Design the ring around an 88 mm propeller that also joins an underwater thruster to its vehicle. Zero is the propeller's middle on its axis, with the intake side positive. The motor hangs on four arms at 45, 135, 225 and 315 degrees. Their feet are 7 mm wide, reach 47 mm from the axis and lie between 15 and 23 mm behind zero, each with a radial pilot hole for a 2.9 mm thread-forming screw. The vehicle offers a flat face 53 mm from the axis at 0 degrees, midway between two arms, with four M3 screws on a 19 mm square centred on zero. Thrust reaches about 50 N either way, in sea water, with knocks from rocks and quay walls. Yearly need: 320.

At 320 a year, a bulky thin ring is worth a mould, and polycarbonate takes the knocks. The mould parts at the propeller's plane, so both bore and outside have draft from there. The bore is 91 mm at that plane, which leaves 1.5 mm at the blade tips, and opens to 94 mm at the intake as a rounded mouth. The ring is 50 mm long, with a wall of 4.5 mm in the middle.

A slide forms the 28 mm square mounting pad. It is cored between four bosses to avoid a thick lump, and each boss takes an M3 insert. Thrust of 50 N at 53 mm loads each screw with about 50 × 53 / (2 × 19) = 70 N.

Open-ended pockets locate the motor's feet, with flats outside for the screw heads. The four radial holes are drilled afterwards, which saves four more slides.

The part in FreeCAD (millimetres):

```python
"""Duct. Moulded, parted at z = 0; a slide forms the pad."""

import math
import FreeCAD as App
import Part
from FreeCAD import Vector

CLEAR = {3: 3.4, 4: 4.5, 5: 5.5, 6: 6.6, 8: 9}
SIDES = (-1, 1)
CORNERS = [(sx, sy) for sy in SIDES for sx in SIDES]
DUCT_D, DUCT_BORE, DUCT_HALF, DRAFT = 100, 91, 25, 1
PAD_X = 53
PAD_W = 28
PAD_HOLES = 19
ARM_ANGLES = (45, 135, 225, 315)
FOOT_W = 7
FOOT_R = (38, 47)
FOOT_Z = (-23, -15)
ARM_SCREW_R = 49.3
X, Y, Z = Vector(1, 0, 0), Vector(0, 1, 0), Vector(0, 0, 1)


def rounded(corners):
    """A closed wire of (x, y) or (x, y, corner radius)."""
    points = [Vector(c[0], c[1], 0) for c in corners]
    ends, arcs = [], {}
    for i, corner in enumerate(corners):
        point = points[i]
        radius = corner[2] if len(corner) == 3 else 0
        if not radius:
            ends.append((point, point))
            continue
        back = (points[i - 1] - point).normalize()
        ahead = (points[(i + 1) % len(points)] - point).normalize()
        half = back.getAngle(ahead) / 2
        length = radius / math.tan(half)
        start, end = point + back * length, point + ahead * length
        middle = point + (back + ahead).normalize() * (radius / math.sin(half) - radius)
        ends.append((start, end))
        arcs[i] = Part.Arc(start, middle, end).toShape()
    edges = []
    for i, (start, end) in enumerate(ends):
        if i in arcs:
            edges.append(arcs[i])
        edges.append(Part.LineSegment(end, ends[(i + 1) % len(ends)][0]).toShape())
    return Part.Wire(edges)


def half_section(outside, inside):
    """The section of a turned piece from its outside and its bore, as (diameter, z) with z rising."""
    wire = rounded([(d / 2, *rest) for d, *rest in outside + inside[::-1]])
    wire.Placement = App.Placement(Vector(), App.Rotation(X, 90))
    return Part.Face(wire)


def drafted(size, radius, depth, place, way=1):
    """A rectangular block going down from place, widening with way = 1 and narrowing with way = -1."""
    grow = way * depth * math.tan(math.radians(DRAFT))
    wires = []
    for z, more in ((0, 0), (-depth, grow)):
        x, y = size[0] / 2 + more, size[1] / 2 + more
        r = radius + more if radius else 0
        wire = rounded([(-x, -y, r), (x, -y, r), (x, y, r), (-x, y, r)])
        wire.translate(Vector(0, 0, z))
        wires.append(wire)
    block = Part.makeLoft(wires, True, True)
    return block.transformed(place.toMatrix())


def grid(size, x=0, y=0):
    return [(x + sx * size[0] / 2, y + sy * size[1] / 2) for sx, sy in CORNERS]


PAD = [Vector(PAD_X, y, z) for y, z in grid((PAD_HOLES, PAD_HOLES))]
ARM_SCREW_Z = sum(FOOT_Z) / 2
drilled = True

outside = [(DUCT_D - 0.8, -DUCT_HALF, 1), (DUCT_D, 0), (DUCT_D - 0.5, 10, 150), (DUCT_D - 2, DUCT_HALF, 0.9)]
inside = [(DUCT_BORE + 0.8, -DUCT_HALF, 1), (DUCT_BORE, 0), (DUCT_BORE + 0.4, 14, 40), (DUCT_BORE + 3, DUCT_HALF, 0.9)]
duct = half_section(outside, inside).revolve(Vector(), Z, 360)

pad_place = App.Placement(Vector(PAD_X, 0, 0), App.Rotation(Vector(1, 1, 1), 120))  # x along Y, y along Z
pad = drafted((PAD_W, PAD_W), 4, 6, pad_place)
for size in ((PAD_HOLES - 8, PAD_W - 5), (PAD_W - 5, PAD_HOLES - 8)):  # cored between the four bosses
    pad = pad.cut(drafted(size, 1.5, 6, pad_place, -1))
duct = duct.fuse(pad).removeSplitter()

for point in PAD:
    duct = duct.cut(Part.makeCylinder(2, 6, point, -X))  # for heat-set inserts

# pockets for the arms' feet
foot = drafted((4, FOOT_W + 0.4), 0, 12, App.Placement(Vector(FOOT_R[1] + 0.1 - 2, 0, FOOT_Z[1]), App.Rotation()))
for angle in ARM_ANGLES:
    duct = duct.cut(foot.rotated(Vector(), Z, angle))

# flats for the screws' heads
flat = Part.makeBox(2, 20, 12, Vector(0, -10, 4 - 12))
flat = flat.transformed(App.Placement(Vector(ARM_SCREW_R, 0, ARM_SCREW_Z), App.Rotation(Y, 0.6)).toMatrix())
for angle in ARM_ANGLES:
    duct = duct.cut(flat.rotated(Vector(), Z, angle))

if drilled:
    screw = Part.makeCylinder(CLEAR[3] / 2, 4 + 1, Vector(ARM_SCREW_R + 1, 0, ARM_SCREW_Z), -X)
    for angle in ARM_ANGLES:
        duct = duct.cut(screw.rotated(Vector(), Z, angle))

result = duct.removeSplitter()
Part.show(result)
```
